Bonds a server's rear panel to the earthed cage round a busbar, before the power contacts close. One sits on each side of a floating plastic connector, so 100,000 a year. From the connector's axis, x outwards, y towards the bar, z up, in mm:
- The body's front face is y 0. It offers two 1.6 studs at x 12.2, z ±3.5, and an ear with edges at z ±10.7 from x 13.2 to 18.4, rounded 1.5 and undercut at 35° behind y −6.
- Three grooves, 4.4 wide and 7 apart, run forward. Their floors start at x 8.9 and lean in 0.5°; from y 22 they drop to x 7.2.
- The cage wall is at x 9.7, give or take 0.3. Touch its edge at y 24.6 or further forward, without stubbing.
- The panel's inside face is at y 1.3 to 1.5, and is solid beyond x 15.6.
- A bush moves within z ±4.1 beyond x 16; keep clear.

One strip has to reach forward to the cage and sideways to the panel, so I make it a foot with three kinds of limb, stamped from 0.5 mm phosphor bronze in a progressive die and plated with nickel and tin.

Three fingers 4 mm wide lie on the groove floors to y 12, then lean out to a crown at x 10.3. The cage presses them in 0.6. With a rigid root that would be 5.3 N; the part behind the kink gives too, so I expect about 3 N, to be tested. They touch the cage's edge at y 25.3, and their tips dip back into the deeper grooves.

Two arms pass above and below the bush and stand 0.9 proud of the panel's nearest position. They taper from 2.2 to 1.2 mm, which spreads the bending.

Two clasps 5 mm wide snap over the ear's edges and hook into the undercuts. The foot's 1.7 holes drop over the studs.

Bent to the shape in which they sit, the fingers and clasps would only just touch the body, without pressing on it. So the die bends the fingers 1° less at their roots, which presses them on the groove floors and keeps their tips in, and the clasps 1.5° further, so that they grip. The program draws the spring free, as the die must leave it: the fingers' crowns are 0.4 and the clasps' hooks 0.2 further in than where they sit on the body. The finger positions above are as it sits.

The part in CadQuery (millimetres):

```python
"""Ground spring."""

from math import radians, tan
import cadquery as cq

DRAFT = 0.5
SEAM_Y = -7
PLAY = 0.1
GROOVES = [(8.9, 0, 4.4), (7.2, 22, 4.9)]  # under each ground finger, and deeper under its tip: floor x, start y, width
SHOULDER_L = 8.5
SHOULDER_PLAY = 0.2
BOSS_H = SEAM_Y + SHOULDER_L - SHOULDER_PLAY
GROUND_T = 0.5
GROUND_R = 1
GROUND_W = 4
GROUND_PITCH = 7
KINK_Y = 12
SPINE_X, FOOT_H, KNEE_X = (10.6, 13.8), 2 * GROUND_PITCH + GROUND_W, GROOVES[0][0] + GROUND_T / 2
GROUND_LINE = [(SPINE_X[0], GROUND_T / 2), (KNEE_X, GROUND_T / 2), (KNEE_X - KINK_Y * tan(radians(DRAFT)), KINK_Y), (10.1, 24), (8.6, 26.8)]
GROUND_PRELOAD = 1  # degrees that the fingers' knee is bent less than it sits: they press on their grooves' floors
STUD_HOLE = 1.7
STUD_X = sum(SPINE_X) / 2
ARM_Z, ARM_TIP_W, ARM_SLIT, ARM_FLEX = (4.3, 6.5), 1.2, 0.6, 0.9
ARM_Y = BOSS_H + ARM_FLEX - GROUND_T / 2
ARM_LINE = [(SPINE_X[1], GROUND_T / 2), (14.2, GROUND_T / 2), (24.7, ARM_Y), (25.7, ARM_Y - 0.4)]
CLASP_X, CLASP_Z, CLASP_R, HOOK_Y, HOOK_ANGLE = (13.3, 18.3), 10.7, 1.5, -6, 35  # two clasps snap over the ear
CLASP_PRELOAD = 1.5  # degrees that each clasp is bent further than it sits
HOOK_DROP = (HOOK_Y - SEAM_Y) * tan(radians(HOOK_ANGLE))
CLASP_LINE = [(GROUND_T / 2, ARM_Z[1] + ARM_SLIT), (GROUND_T / 2, CLASP_Z + GROUND_T / 2),
              (HOOK_Y - PLAY, CLASP_Z + GROUND_T / 2), (SEAM_Y - PLAY, CLASP_Z + GROUND_T / 2 - HOOK_DROP)]


def free(line, preload):
    """A limb's centre line before it is fitted: all beyond the knee, its second point, turns left by preload degrees."""
    (x0, y0), k = line[1], tan(radians(preload))
    return line[:2] + [(x - k * (y - y0), y + k * (x - x0)) for x, y in line[2:]]


def strip(workplane, line, t, r):
    """The section of a strip, t thick, bent about its centre line with inside radius r."""
    points = [cq.Vector(*p) for p in line]
    ways = [(b - a).normalized() for a, b in zip(points, points[1:])]
    lefts = [cq.Vector(-u.y, u.x) for u in ways]
    bend_r = r + t / 2

    def side(d):
        """One side, d to the left of the centre line: its ends, and start, middle and end of each bend."""
        steps = [(points[0] + lefts[0] * d,)]
        for i, corner in enumerate(points[1:-1]):
            u, v = ways[i], ways[i + 1]
            turn = 1 if u.cross(v).z > 0 else -1
            setback = bend_r * tan(u.getAngle(v) / 2)
            centre = corner - u * setback + lefts[i] * (turn * bend_r)
            steps.append((
                corner - u * setback + lefts[i] * d,
                centre + (corner - centre).normalized() * (bend_r - turn * d),
                corner + v * setback + lefts[i + 1] * d,
            ))
        return steps + [(points[-1] + lefts[-1] * d,)]

    outline = side(t / 2) + [step[::-1] for step in reversed(side(-t / 2))]
    start = outline[0][0]
    section = workplane.moveTo(start.x, start.y)
    for point, *bend in outline[1:]:
        section = section.lineTo(point.x, point.y)
        if bend:
            section = section.threePointArc(*bend)
    return section.close()


# arms
arm_end = ARM_LINE[-1][0] + PLAY
arm_outline = (
    cq.Workplane("XZ")
    .polyline([(SPINE_X[1], ARM_Z[0]), (arm_end, ARM_Z[0]), (arm_end, ARM_Z[0] + ARM_TIP_W), (SPINE_X[1], ARM_Z[1])])
    .close()
    .extrude(FOOT_H, both=True)
)
arms = (
    strip(cq.Workplane("XY"), ARM_LINE, GROUND_T, GROUND_R)
    .extrude(FOOT_H / 2, both=True)
    .intersect(arm_outline)
    .mirror("XY", union=True)
)

# spine, fingers and clasps
spine = (
    cq.Workplane("XZ", origin=(STUD_X, 0, 0))
    .rect(SPINE_X[1] - SPINE_X[0], FOOT_H)
    .pushPoints([(0, -GROUND_PITCH / 2), (0, GROUND_PITCH / 2)])
    .circle(STUD_HOLE / 2)
    .extrude(-GROUND_T)
)
finger = strip(cq.Workplane("XY"), free(GROUND_LINE, GROUND_PRELOAD), GROUND_T, GROUND_R).extrude(GROUND_W / 2, both=True)
clasps = (
    strip(cq.Workplane("YZ", origin=(CLASP_X[0], 0, 0)), free(CLASP_LINE, CLASP_PRELOAD), GROUND_T, CLASP_R)
    .extrude(CLASP_X[1] - CLASP_X[0])
    .mirror("XY", union=True)
)

spring = spine.union(arms)
for i in (-1, 0, 1):
    spring = spring.union(finger.translate((0, 0, i * GROUND_PITCH)))
spring = spring.union(clasps)

result = spring
```
